- The lower half of a camera bracket in a classroom robot. It raises a fork that carries the camera, and must place it well enough for the lens to meet a hole with 0.5 mm to spare all round.
- Datum: the circuit board's top face, on the robot's axis; front −y.
- Board: 1.6 thick; 2.2 mm holes at (±14.3, −7) and (±14.3, 23); 2.1 mm locating holes at (9, −1) and (−9, 16).
- Fork: its flat underside lies at z 23, from y −10 to 1.5. It has screw holes at (±9, −6.7), and sockets at (±9, −1.6), 2 deep, narrowing from 3.4 to 2.6.
- A flat camera cable, 11.5 wide, rises behind the part at y 31 and runs forward at z 10.4. Its camera end widens to 16 mm.
- Load: the camera, 11 g with its lens at z 19.4, pushes with 5 N along y when the robot hits a wall.
- 400 a year.

Position matters more than strength: 5 N at 19.4 mm height adds only about 3 N to the screw pair, 30 mm apart. Screws in clearance holes would let the lens wander, so two 2 mm dowels, glued 4.5 mm deep into the sole, set the foot on the board. Two tapered pegs on top fill the fork's sockets without play.

PETG is printed on the sole. The wedge has an upright front and a sloping back, so nothing overhangs and no support is needed.

The cable is laid in from above, since its 16 mm end would not pass through a closed channel of this width. A channel 12.4 mm wide, open at the top, therefore runs through the whole wedge from z 9.2 upward. It leaves two cheeks of 5.8 mm, which carry pegs and pilot holes for the fork's tapping screws.

The base is 3 mm thick and reaches past the wedge on both sides, so a driver gets at its four screws from above.

The model, in build123d:

```python
"""Camera foot. Origin on the upper board, on the robot's axis."""

from build123d import *

SIDES = (1, -1)
ON = (Align.CENTER, Align.CENTER, Align.MIN)
UNDER = (Align.CENTER, Align.CENTER, Align.MAX)
PRINT_GAP = 0.3
M2_CLEAR = 2.2
BOARD_T = 1.6
BOARD_GAP = 30
LOWER_TOP = 16.5
UPPER_Z = LOWER_TOP + BOARD_GAP
UPPER_TOP = UPPER_Z + BOARD_T
FOOT_W, FOOT_L, FOOT_T, FOOT_Y, FOOT_HOLES_W, FOOT_HOLES_L = 34.6, 36, 3, 8, 28.6, 30
FOOT_SCREWS = [(s * FOOT_HOLES_W / 2, FOOT_Y + t * FOOT_HOLES_L / 2) for t in SIDES for s in SIDES]
DOWEL_D = 2
DOWEL_L = 6
GLUE_GAP = 0.05
DOWELS, DOWEL_Z = [(9, -1), (-9, 16)], UPPER_Z + 0.1
WEDGE_W, WEDGE_FRONT, WEDGE_CREST, WEDGE_BACK, CHANNEL_W = 24, -10, 1.5, 22, 12.4
FORK_Z = UPPER_TOP + 23
FORK_SCREW_X = 9
FORK_SCREW_Y = -6.7
PILOT_D = 1.8
PEG_Y, PEG_D, PEG_TIP, PEG_H = -1.6, 3.4, 2.6, 2
FLEX_Z = 58.5
SLOT_L = 2.4

top = FORK_Z - UPPER_TOP
with BuildPart() as foot:
    with BuildSketch():
        with Locations((0, FOOT_Y)):
            RectangleRounded(FOOT_W, FOOT_L, 3)
    extrude(amount=FOOT_T)
    with BuildSketch(Plane.YZ):
        Polygon((WEDGE_FRONT, FOOT_T), (WEDGE_BACK, FOOT_T), (WEDGE_CREST, top), (WEDGE_FRONT, top), align=None)
    extrude(amount=WEDGE_W / 2, both=True)
    # The camera flex is laid into an open channel, which the fork then bridges
    with Locations((0, FOOT_Y, FLEX_Z - UPPER_TOP - SLOT_L / 2)):
        Box(CHANNEL_W, FOOT_L, top, align=ON, mode=Mode.SUBTRACT)
    with Locations(*FOOT_SCREWS):
        Hole(M2_CLEAR / 2 + 0.1)
    # Two dowels set the foot on the board, and two tapered pegs the fork on the foot, so that the lens meets its hole in the dome
    with Locations(*DOWELS):
        Cylinder((DOWEL_D + GLUE_GAP) / 2, DOWEL_Z + DOWEL_L - UPPER_TOP, align=ON, mode=Mode.SUBTRACT)
        Cone(DOWEL_D / 2 + PRINT_GAP, DOWEL_D / 2 - PRINT_GAP, 2 * PRINT_GAP, align=ON, mode=Mode.SUBTRACT)
    with Locations(*[(s * FORK_SCREW_X, PEG_Y, top) for s in SIDES]):
        Cone(PEG_D / 2, PEG_TIP / 2, PEG_H, align=ON)
    with Locations(*[(s * FORK_SCREW_X, FORK_SCREW_Y, top) for s in SIDES]):
        Cylinder(PILOT_D / 2, 7, align=UNDER, mode=Mode.SUBTRACT)

result = foot.part
```
